- Job: end fitting that joins a robot's forearm tube to its first wrist joint. The wrist must come off for service; the tube need not.
- Datum: the wrist's inner seat face, 59 to 65 mm diameter.
- Wrist side: a lip of 65 mm bore reaches 7.7 mm from the datum toward the tube. It has eight radial holes for countersunk M3 screws, 4 mm from the datum, at 22.5° and every 45° on. At 0° it has a slot for a 3 mm dowel.
- Tube side: the tube's end face is 9 mm from the datum. The tube is 75 mm outside and bored 71 mm for 26 mm. At 0° a keyway in its bore takes the outer part of a lengthwise 3 x 8 mm dowel centred at 34.8 mm radius.
- Wires pass through the middle and need a 40 mm opening.
- 28 N m in any direction.
- 5,000 a year, wiped clean, indoors.

Everything here is concentric, so the ring is turned from heavy 6061-T6 tube, then tapped in a jig, milled for the lengthwise dowel and anodised.

The wrist end is a spigot of 64.97 mm. Only 0.015 mm a side is left in the lip, so the radial screws pull the lip down onto it and friction carries the load. When 28 N m twists the joint, each screw's share is 28 / 0.0325 / 8 = 108 N. When it bends the joint, the farthest screw's share is twice that, 28 / 0.0325 / 4 = 215 N. Should the grip slip, an M3 screw still bears over 1.5 kN in shear. A 53 mm bore leaves a 6 mm wall, all of it thread for the M3 screws.

A 1 mm collar, 75 mm across, stops the tube. Behind it a 70.9 mm plug reaches 25 mm into the bore, with 0.05 mm a side for retaining compound. This part needs no thread, so it is bored out to 64 mm to save mass.

A radial dowel hole in the spigot and a lengthwise seat in the plug both lie at 0°. They pass the tube's angle on to the wrist.

The part in CadQuery (millimetres):

```python
"""Forearm ring."""

import cadquery as cq

GAP = 8  # the band's groove beyond the mouth
LEAD_IN = 0.5
SLIP = 0.015
BOND = 0.025  # for retaining compound; the plug has twice this a side
LIP_BORE_R = 32.5
LIP_SCREWS = 8
LIP_SCREW_AT = 4
SPIGOT_IN_LIP_R = LIP_BORE_R - SLIP  # a close fit, so that the screws draw the lip down on it
KEY_D = 3
KEY_L = 8
KEY_DEPTH = 4.5
DOWEL_GRIP = 0.02  # off the hole in which a small dowel is pressed
FORE_TUBE_R = 37.5
FORE_LAP, FORE_COLLAR, FORE_RING_BORE_R, FORE_SEAT_R, FORE_PLUG_WALL = 25, 1, 26.5, 35.5, 3.5  # bored and bonded ends
FORE_KEY_R = 34.8
FORE_KEY_AT = 2.5
FORE_PLUG_R = FORE_SEAT_R - 2 * BOND


def forearm_ring_contours():
    """(radius, z) points of the outer and the inner turned faces, both listed upwards."""
    back, bore_r = GAP + FORE_COLLAR, FORE_SEAT_R - FORE_PLUG_WALL
    top, floor = back + FORE_LAP, back + 1
    outer = [
        (SPIGOT_IN_LIP_R - LEAD_IN, 0),
        (SPIGOT_IN_LIP_R, LEAD_IN),
        (SPIGOT_IN_LIP_R, GAP),
        (FORE_TUBE_R, GAP),
        (FORE_TUBE_R, back),
        (FORE_PLUG_R, back),
        (FORE_PLUG_R, top - 1),
        (FORE_PLUG_R - 1, top),
    ]
    inner = [
        (FORE_RING_BORE_R + LEAD_IN, 0),
        (FORE_RING_BORE_R, LEAD_IN),
        (FORE_RING_BORE_R, floor - LEAD_IN),
        (FORE_RING_BORE_R + LEAD_IN, floor),
        (bore_r - 2, floor),
        (bore_r, floor + 2),
        (bore_r, top),
    ]
    return outer, inner


def tap_spigot(body, z, depth):
    """Cuts a wrist coupling's screw holes and the hole for the dowel that stands out of its spigot."""
    screw = cq.Workplane("YZ", origin=(LIP_BORE_R - depth, 0, z)).circle(1.5).extrude(depth + 1)
    for k in range(LIP_SCREWS):
        body = body.cut(screw.rotate((0, 0, 0), (0, 0, 1), (k + 0.5) * 360 / LIP_SCREWS))
    dowel = (
        cq.Workplane("YZ", origin=(LIP_BORE_R - KEY_DEPTH, 0, z))
        .circle((KEY_D - DOWEL_GRIP) / 2)
        .extrude(KEY_L)
    )
    return body.cut(dowel)


def cut_key_seat(body, shoulder):
    seat = (
        cq.Workplane("YZ", origin=(FORE_KEY_R - KEY_D / 2, 0, shoulder + FORE_KEY_AT + KEY_L / 2))
        .slot2D(KEY_L + KEY_D, KEY_D, 90)
        .extrude(KEY_D)
    )
    return body.cut(seat)


outer, inner = forearm_ring_contours()
ring = cq.Workplane("XZ").polyline(outer + inner[::-1]).close().revolve(360, (0, 0), (0, 1))
ring = tap_spigot(ring, LIP_SCREW_AT, LIP_BORE_R - FORE_RING_BORE_R + 1)
ring = cut_key_seat(ring, GAP + FORE_COLLAR)

result = ring
```
